Inside each hull of a survey boat an equipment tray hangs from the deck by side flanges well behind its front edge, and the front must be kept from swaying. Measured from that edge on the centreline, the tray floor has two M4 nuts 15.4 mm aft and 112 mm to each side, and the deck has two M5 studs 13.2 mm forward and 30 mm to each side; the deck's underside is 220 mm above the floor. The tray is 265 mm wide inside, and the hull's opening ends 26 mm ahead of its edge. Tray and gear weigh 6 kg and may be thrown sideways at 3 g, 180 N, in damp salt air; leads must pass through, and 40 are needed a year.

Sway is a sideways load, so I use an A-frame, which carries it along its legs instead of bending a post. It is one piece of 2.28 mm 5052-H32 sheet, laser cut, bent twice and anodised.

The feet spread to 252 mm, just inside the tray walls, and the head narrows to 100 mm round the studs. The legs lean 23°, so 180 N puts about 90 / sin 23° = 230 N in each. Each leg is about 26 mm wide across its slope, which gives 4 MPa and a buckling load near 490 N over 190 mm.

The lower flanges turn aft onto the tray floor and the upper one turns forward under the deck, so both pairs of fixings can be reached. The upper flange reaches 22 mm ahead of the tray and still passes the hull's opening. The window between the legs is open at the floor and lets the leads through.

The part in build123d (millimetres):

```python
"""Tray brace. An A-frame from the tray's floor to the deck, which keeps the tray from swaying.

x runs to port, y aft and z up from the top of the deck; the tray's front edge is at y = 118, and the top of its floor at z = -223."""

from build123d import *

SHEET = 3.04
TRAY_SHEET = 2.28
TRAY_BEND = 3
CLEAR = {3: 3.4, 4: 4.5, 5: 5.5, 6: 6.6, 8: 9}
TRAY_HALF, TRAY_FLOOR, TRAY_Y, TRAY_EAR_Y, TRAY_EAR = 135, -223, (118, 497), (215, 395), 28
BRACE, BRACE_LEG, BRACE_FLANGE = (126, 50), 28, 22  # the tray's A-frame: half-widths at the floor and under the deck
STUD_IN = 20
SIDES = (-1, 1)  # starboard, port
BASE = (Align.CENTER, Align.CENTER, Align.MIN)
CUT = Mode.SUBTRACT
TRAY_STUDS = [(s * (TRAY_HALF + TRAY_EAR * 0.6), y) for s in SIDES for y in (TRAY_EAR_Y[0] + STUD_IN, TRAY_EAR_Y[1] - STUD_IN)] + [(s * (BRACE[1] - STUD_IN), TRAY_Y[0] - BRACE_FLANGE * 0.6) for s in SIDES]
BRACE_SCREWS = [(s * (BRACE[0] - BRACE_LEG / 2), TRAY_Y[0] + BRACE_FLANGE * 0.7) for s in SIDES]


def outline(points, plane=Plane.XY):
    """A polygon on a plane; a third number rounds that corner."""
    flat = [p[:2] for p in points]
    turning = sum(a[0] * b[1] - a[1] * b[0] for a, b in zip(flat, flat[1:] + flat[:1]))
    with BuildSketch(plane) as s:
        Polygon(*(flat if turning > 0 else flat[::-1]), align=None)
        for p in points:
            if len(p) > 2:
                fillet(s.vertices().sort_by_distance((*p[:2], 0))[0], p[2])
    return s.sketch


def mirrored(points):
    """Half an outline, completed about its second axis."""
    return [*points, *((-p[0], *p[1:]) for p in points[::-1] if p[0])]


def bent(path, thickness, radius, plane):
    """The section of a bent sheet that lies to the right of a path."""
    ways = [(Vector(b) - Vector(a)).normalized() for a, b in zip(path, path[1:])]
    near, far = [], []
    for point, a, b in zip(path, ways[:1] + ways, ways + ways[-1:]):
        other = Vector(point) + Vector(a.Y + b.Y, -a.X - b.X) * thickness / (1 + a.dot(b))
        turn = a.cross(b).Z
        radii = [(), ()] if abs(turn) < 1e-9 else [(radius,), (radius + thickness,)][:: 1 if turn > 0 else -1]
        near.append((*point, *radii[0]))
        far.append((other.X, other.Y, *radii[1]))
    return outline(near + far[::-1], plane)


def post(d, z0, z1, places=((0, 0),), mode=Mode.ADD):
    with Locations(*places), Locations((0, 0, z0)):
        Cylinder(d / 2, z1 - z0, align=BASE, mode=mode)


def hole(d, z0, z1, places=((0, 0),)):
    post(d, z0, z1, places, CUT)


y, (foot, head), knee = TRAY_Y[0], BRACE, TRAY_FLOOR + 20
with BuildPart() as p:
    extrude(bent([(y + TRAY_SHEET + BRACE_FLANGE, TRAY_FLOOR), (y, TRAY_FLOOR), (y, -SHEET - TRAY_SHEET), (y - BRACE_FLANGE, -SHEET - TRAY_SHEET)], TRAY_SHEET, TRAY_BEND, Plane.YZ), foot, both=True)
    extrude(outline(mirrored([(foot, TRAY_FLOOR - 1), (foot, knee, 20), (head, -25, 20), (head, 0)]), Plane.XZ), 200, both=True, mode=Mode.INTERSECT)
    extrude(outline(mirrored([(foot - BRACE_LEG, TRAY_FLOOR - 1), (foot - BRACE_LEG, knee, 20), (head - BRACE_LEG + 6, -40, 10)]), Plane.XZ), 200, both=True, mode=CUT)
    hole(CLEAR[5] + 0.5, -10, 0, TRAY_STUDS)
    hole(CLEAR[4], TRAY_FLOOR, TRAY_FLOOR + TRAY_SHEET, BRACE_SCREWS)

result = p.part
```
